Two hinge pins join a towed hydrophone array to an underwater glider, one for up and down, one for left and right. Both should be the same part, so 40 a year.

- All holes are 6.3 mm.
- First joint: a 20 mm block between two 4.76 mm straps, with 0.3 mm of play each side, 30.1 mm overall.
- Second joint: a 14 mm block in a fork 30 mm across, with cheeks 7.7 mm thick.
- Pull on the array is 200 N, while the joint swings ±40°.
- The joints work in sea water next to stainless steel, acetal and PVC.
- The pins must come out on deck with hand tools, and must not work loose.

One pin has to suit stacks of 30.1 and 30 mm. I set 30.8 mm from the head's underside to the clip groove, so both joints keep about 0.7 mm of end play and turn freely.

The pin is 6 mm across, which leaves 0.3 mm in the holes for sand and salt. Under 200 N each half bends it with 100 N over about 7.7 mm. That is 0.77 N m, or 36 MPa, low for 316. The same steel as the straps suits the sea.

It is turned from bar and parted off, with a head 9 mm across and 2 mm thick. At the other end a groove 0.8 mm wide and 5 mm in diameter takes a standard E-clip, which comes off with a screwdriver. The clip must be 316 too: the usual spring steel one would rust in the sea and let the pin out. The groove lies outside the loaded length, so it does not weaken the pin. A 0.5 mm chamfer leads it through the stack.

The part in CadQuery (millimetres):

```python
"""Tow pin."""

import cadquery as cq

LEAD_IN = 0.5
PIN_D = 6
PIN_GRIP = 30.8
PIN_HEAD = 2
CLIP_GROOVE_D = 5
CLIP_GROOVE = 0.8
PIN_OUTSIDE = [(4.5, -PIN_HEAD), (4.5, 0), (PIN_D / 2, 0), (PIN_D / 2, PIN_GRIP + 2.5), (PIN_D / 2 - LEAD_IN, PIN_GRIP + 3)]

pin = (
    cq.Workplane("XZ")
    .polyline(PIN_OUTSIDE + [(0, PIN_GRIP + 3), (0, -PIN_HEAD)])
    .close()
    .revolve(360, (0, 0, 0), (0, 1, 0))
)

# DIN 6799 groove
groove = (
    cq.Workplane("XY", origin=(0, 0, PIN_GRIP))
    .circle(PIN_D)
    .circle(CLIP_GROOVE_D / 2)
    .extrude(CLIP_GROOVE)
)

result = pin.cut(groove)
```
